Inside the palm of a prosthetic hand, this part joins the arm's control cable to the beam that pulls the finger lines. It travels 21 mm in a straight line.

Take the cable's axis as datum. The cable has a male M4 end, comes from the wrist and pulls up to 100 N. The beam is 8 mm thick, 10.8 mm deep and 38.8 mm long. It lies across the axis, on a pin square to the palm's floor, and must tilt 30° each way and no further. That pin is a snap pin: 5.6 mm thick, 14.6 mm long, with a flat 2.2 mm from its axis, a head of 5.1 x 7.8 x 1.3 mm flush with that flat, and a neck 4.5 mm across flats from 11.1 to 13.5 mm below the head's face.

The floor is 11 mm below the axis. On it lie two guide rails, 3 mm thick and 9 mm apart; between and under them runs a channel 12.6 mm wide and 3.6 mm deep. The channel's front end and a cross piece between the rails, 47 mm apart, stop the part at the ends of its travel. We make 30 a year, and the cable must be changeable.

The cable pulls on the same axis as the beam's pin, so I put both in one line and the rails only have to guide. The body is 12 mm wide, with a fork at the front and the cable's thread at the rear.

The fork's gap is 8.6 mm for the 8 mm beam. Its floor lies 9.7 mm behind the pin, where its edges stop the beam at 30°. The cheeks have the pin's seat: a flat, an oblong recess and two ribs for the neck.

A plain printed M4 thread would wear as cables are changed, so a brass insert, 5 mm thick and 8 mm long, is pressed into the rear. The cable pulls it back out the way it went in; 100 N over its 126 mm² is 0.8 MPa, but the press fit should be proof-pulled.

Below, a groove in each side takes a rail with 0.3 mm of play, and a 3 mm foot runs under them. I print it solid in PLA on its side, so that the pull runs along the layers.

CAD program (OpenSCAD, mm):

```openscad
// Slider. A fork for the whippletree, on a foot with a groove in each side; the cable's insert sits in its rear. Its pin lies along y, with the palm's floor toward -y; the cable's axis is x, and the two cross at the origin.

$fn = 96;

PLAY = 0.3;
TONGUE_WIDTH = 8;
FINGER_WIDTH = 14.6;
FORK_GAP = TONGUE_WIDTH + 2 * PLAY;
PIN_D = 5.6;  // the printed snap pins; under load the flat bears on a flat in the fork, so that no bore wedges the split shut
PIN_FLAT = 2.2;
PIN_BORE = PIN_D + PLAY;
HEAD_WIDTH = 5.8;
HEAD_LENGTH = 7.8;
HEAD_THICK = 1.3;
HEAD_R = 0.8;
NECK_FLATS = 4.5;
BARB_LENGTH = 1.1;
BARB_SPARE = 0.5;
TURNED_PIN = [0, 180, 0];  // turns the seat's flat to the front, where the fork bears on the pin
NUT_PLAY = 0.1;
AXIS_Z = 18;
TREE_R = 5.4;
TREE_TILT = 30;
SLIDER_WIDTH = 12;
SLIDER_LENGTH = 20;  // from the pin to the rear
SLIDER_FOOT = 3;
RAIL_LAP = 1.5;
INSERT_D = 5;
INSERT_LENGTH = 8;
CABLE_THREAD = 4;
BED_Z = AXIS_Z - 11;
KEEPER_THICK = 3;
RUN_IN = 6;  // the recess for the pin's head is cut RUN_IN high from its floor, and so out through the top
FAR = 200;  // beyond the part
eps = 0.01;

half = SLIDER_WIDTH / 2;
bed = BED_Z - AXIS_Z;
floor_x = (TREE_R + half * sin(TREE_TILT)) / cos(TREE_TILT);  // its edges stop the whippletree

// A side view (x, z), extruded from y toward -y.
module across(y, length) {
    translate([0, y, 0]) rotate([90, 0, 0]) linear_extrude(length) children();
}

// A box between two values on each axis.
module block(x, y, z) {
    translate([min(x), min(y), min(z)])
        cube([abs(x[1] - x[0]), abs(y[1] - y[0]), abs(z[1] - z[0])]);
}

// The way of a snap pin through a fork: the bore with its flat, the head's oblong recess, and two ribs for the barbs.
module pin_seat() {
    top = FINGER_WIDTH / 2;
    difference() {
        union() {
            across(top, FINGER_WIDTH + PLAY)
                difference() {
                    circle(d = PIN_BORE);
                    translate([PIN_FLAT + PLAY / 2, -PIN_BORE / 2]) square(PIN_BORE);
                }
            across(top - HEAD_THICK + RUN_IN, RUN_IN)
                offset(r = HEAD_R)
                    square([HEAD_WIDTH + PLAY - 2 * HEAD_R, HEAD_LENGTH + PLAY - 2 * HEAD_R], center = true);
        }
        for (side = [1, -1])
            block([-FAR, FAR],
                  [BARB_LENGTH + BARB_SPARE - top, -FORK_GAP / 2 + eps],
                  [side * (NECK_FLATS + PLAY) / 2, side * FAR]);
    }
}

// The insert's bore from the rear, and the cable's way on into the fork.
module cable_hole() {
    translate([floor_x - 1, 0, 0]) rotate([0, 90, 0])
        cylinder(h = SLIDER_LENGTH - floor_x + 1 + eps, r = CABLE_THREAD / 2 + NUT_PLAY);
    translate([SLIDER_LENGTH - INSERT_LENGTH - 1, 0, 0]) rotate([0, 90, 0])
        cylinder(h = INSERT_LENGTH + 1 + eps, d = INSERT_D);
}

difference() {
    union() {
        // the fork's body, down into the foot
        across(FINGER_WIDTH / 2, FINGER_WIDTH / 2 - bed + PLAY + SLIDER_FOOT / 2) {
            circle(half);
            translate([0, -half]) square([SLIDER_LENGTH, SLIDER_WIDTH]);
        }
        // the foot, square at the front
        across(bed - PLAY, SLIDER_FOOT)
            translate([-half, -half]) square([half + SLIDER_LENGTH, SLIDER_WIDTH]);
    }
    // the fork's gap
    block([-FAR, floor_x], [-FORK_GAP / 2, FORK_GAP / 2], [-FAR, FAR]);
    // the grooves for the rails
    for (side = [1, -1])
        block([-FAR, FAR],
              [bed - PLAY, bed + KEEPER_THICK + PLAY],
              [side * (half - RAIL_LAP - PLAY), side * FAR]);
    rotate(TURNED_PIN) pin_seat();
    // the pin's way out through the foot
    across(-FINGER_WIDTH / 2, FAR) circle(d = PIN_BORE);
    cable_hole();
}
```
